This is the half of the oven's back that the two fan motors are mounted through. An upright steel rail directly behind it carries the motors; the skin is only clamped between.

From the centre of the back, with y toward the other half and z up:

- Fan axes are at y -90, z -259 and 266. A 56 mm seal must pass through on each.
- Round each axis are six M6 screws on a 135 circle, the first straight to one side.
- Four M6 shelf bolts per motor sit 67 to each side of the axis, 101 and 153 below it.
- Four M6 screws hold the skin itself, at y -142 and -10, z ±542.
- Each motor cable has a 16 mm grommet at y 8, level with its axis.

The other half starts at y 30.5. The body's side is at y -510, where the side panel starts 60.5 forward. The base is at z -695 and the roof's top at 694. It is a visible face. We make 400 a year.

Since the rail takes the motors' weight, the skin can be 1 mm sheet. I choose 430 stainless, laser cut and folded under film so that the visible face isn't scratched.

The outer edge wraps 60 mm round the corner and stops 0.5 mm short of the side panel. The top edge turns 20 mm over the roof, which closes the joint from above. The seam edge stays flat at y 29.5 and leaves 1 mm to the other half.

Each shaft port is 60 mm, so the 56 mm seal passes with 2 mm all round and can be changed from behind once the fan wheel is off. All 24 screw holes are 7 mm for M6. That clearance takes up differences between skin and rail. The two cable holes are 16 mm, as the grommets need.

The model, in FreeCAD:

```python
"""Motor skin."""

from math import cos, radians, sin, sqrt

import FreeCAD as App
import Part
from FreeCAD import Vector

HALF_W = 510
HALF_H = 695
SKIN = 1
WRAP, SEAM_Y, SEAM_GAP = 60, 30, 0.5
RAIL_SCREWS = [(y, z) for y in (-142, -10) for z in (-542, 542)]
AXIS_Y = -90
SHAFT_PORT = 60
FANS = (-259, 266)
MOTOR_H = 71
SHELF_BOLT_Y = 67
SHELF_BOLT_Z = (-30, -82)
SHELF_BOLTS = [(y, z) for y in (-SHELF_BOLT_Y, SHELF_BOLT_Y) for z in SHELF_BOLT_Z]
FLANGE_BOLTS = [(67.5 * cos(radians(a)), 67.5 * sin(radians(a))) for a in range(0, 360, 60)]
FLANGE_SCREWS = [(AXIS_Y + u, z + v) for z in FANS for u, v in FLANGE_BOLTS]
SHELF_SCREWS = [(AXIS_Y + u, z - MOTOR_H + v) for z in FANS for u, v in SHELF_BOLTS]
CABLE_Y, CABLE_HOLE = 8, 16


def fold(origin, along, t, length, height):
    """A flange bent forward (-X) from an edge of the back, with an inner bend radius of t."""
    r = 2 * t
    k = sqrt(0.5)
    forward = Vector(-1, 0, 0)
    outward = along.cross(forward)

    def at(x, y):
        return origin + forward * x + outward * y

    outer_bend = Part.Arc(at(0, 0), at(r - r * k, r * k), at(r, r)).toShape()
    flange = Part.makePolygon([at(r, r), at(height, r), at(height, r - t), at(r, r - t)])
    inner_bend = Part.Arc(at(r, r - t), at(r - t * k, t * k), at(t, 0)).toShape()
    root = Part.LineSegment(at(t, 0), at(0, 0)).toShape()
    profile = Part.Wire([outer_bend] + flange.Edges + [inner_bend, root])
    return Part.Face(profile).extrude(along * length)


def drive_holes(body, bolt):
    """What passes through the rear skin and the rail behind it."""
    holes = [(y, z, bolt) for y, z in RAIL_SCREWS + FLANGE_SCREWS + SHELF_SCREWS]
    for z in FANS:
        holes.append((AXIS_Y, z, SHAFT_PORT))
        holes.append((CABLE_Y, z, CABLE_HOLE))
    return body.cut([
        Part.makeCylinder(d / 2, 3 * SKIN, Vector(-2 * SKIN, y, z), Vector(1, 0, 0))
        for y, z, d in holes
    ])


def rear_skin(y0, y1):
    """One half of the back, wrapped round its corner and over the roof."""
    width, height = y1 - y0, 2 * HALF_H - 2 * SKIN
    back = Part.makeBox(SKIN, width, height, Vector(-SKIN, y0, -HALF_H))
    side = fold(Vector(0, y0, -HALF_H), Vector(0, 0, 1), SKIN, height, WRAP)
    roof = fold(Vector(0, y0, HALF_H - 2 * SKIN), Vector(0, 1, 0), SKIN, width, 20)
    return back.fuse(side).fuse(roof).removeSplitter()


result = drive_holes(rear_skin(2 * SKIN - HALF_W, SEAM_Y - SEAM_GAP), 7)
Part.show(result)
```
